Two silicone bands of a powered glove, one over the knuckle and one over the finger, end under the same rigid link, 26 mm long. This part bridges them there and closes the link's hollow underside toward the skin. With x from the link's rear face and z = 0 half a millimetre above its underside, the link narrows from 16 mm at x = 10.5 to 13 at x = 20. It has three pairs of side anchors, each 3.4 long and 1 high from its underside. The pair at x = 15.25, reaching 9 mm from the middle, is for this part; those at x = 8.4 and 23.9 hold the two bands. The rear band ends at x = 11.5 and is 21 wide; the front one begins at x = 20.5 and is 18 wide. Over their last 4.5 mm both have only the upper half of their floor, above z = -1.25; undersides are at z = -2. No hinge moves here. Make 300 a year.

Since the neighbours are silicone, this is silicone too: one adhesive bonds all three, and the glove feels the same throughout. It is pressed in its own mould.

The strip is 18 mm long, from x = 7 to 25. Its middle 9 mm have the full section, a 1.5 mm floor with a rim on each side, tapering from 21 to 18 mm to meet both bands flush. At each end a tongue 4.5 mm long and 0.75 thick reaches under the neighbour's upper half. These half laps give a wide bonding face without a thick place against the skin. The rigid link above keeps them from being stretched or peeled as the finger bends.

One pair of pockets in the rims takes the link's middle anchors, which hold the strip in place while the adhesive cures.

The part in CadQuery (millimetres):

```python
"""Long strip."""

import cadquery as cq

KNUCKLE_HALF, FINGER_HALF = 8, 6.5
SOLE = -0.5
GLOVE_TOP, FOOT, GLOVE_RIM, GLOVE_EDGE, GLOVE_PLAY = 1.5, 2, 2.5, 0.5, 0.05
WING_L = 3.4
WING_T = 1
WING_OUT = 1.8
LONG = 26
TAPER_START = 10.5
TAPER_END = 6
STRIP_JOINTS, STRIP_LAP, LAP_Z = (11.5, 5.5), 4.5, (SOLE - FOOT) / 2  # from the long link's rear and front face


def wings(x, half):
    """A pair of anchors, which lie in the rims of the silicone."""
    y = half - 1 + (WING_OUT + 1) / 2
    return (
        cq.Workplane("XY", origin=(x, 0, SOLE))
        .pushPoints([(0, -y), (0, y)])
        .rect(WING_L, WING_OUT + 1)
        .extrude(WING_T)
    )


def waist(length):
    """The place and half width of the wings in the middle of a long link's taper."""
    return (TAPER_START + length - TAPER_END) / 2, (KNUCKLE_HALF + FINGER_HALF) / 2


def strip_section(x, half):
    """A floor under the links' soles, with a rim on each side."""
    inner, outer = half + GLOVE_PLAY, half + GLOVE_RIM
    side = [
        (outer - GLOVE_EDGE, -FOOT),
        (outer, -FOOT + GLOVE_EDGE),
        (outer, GLOVE_TOP - GLOVE_EDGE),
        (outer - GLOVE_EDGE, GLOVE_TOP),
        (inner, GLOVE_TOP),
        (inner, SOLE),
    ]
    points = side + [(-y, z) for y, z in side[::-1]]
    return cq.Workplane("YZ", origin=(x, 0, 0)).polyline(points).close().val()


def strip(stations, anchors, laps):
    """It runs through stations, and has a pocket for each pair of wings; both are a place and a half width. At each lap, the upper part is left out."""
    band = cq.Workplane(obj=cq.Solid.makeLoft([strip_section(*station) for station in stations], True))
    for x, half in anchors:
        band = band.cut(wings(x, half))
    for x in laps:
        band = band.cut(
            cq.Workplane("XY", origin=(x, 0, LAP_Z))
            .box(STRIP_LAP, 3 * KNUCKLE_HALF, 2 * FOOT, centered=(False, True, False))
        )
    return band


def make_tapered_strip(length):
    """Under the long link."""
    start, end = STRIP_JOINTS[0], length - STRIP_JOINTS[1]
    stations = [
        (start - STRIP_LAP, KNUCKLE_HALF),
        (start + 2, KNUCKLE_HALF),
        (end, FINGER_HALF),
        (end + STRIP_LAP, FINGER_HALF),
    ]
    return strip(stations, [waist(length)], [start - STRIP_LAP, end])


result = make_tapered_strip(LONG)
```
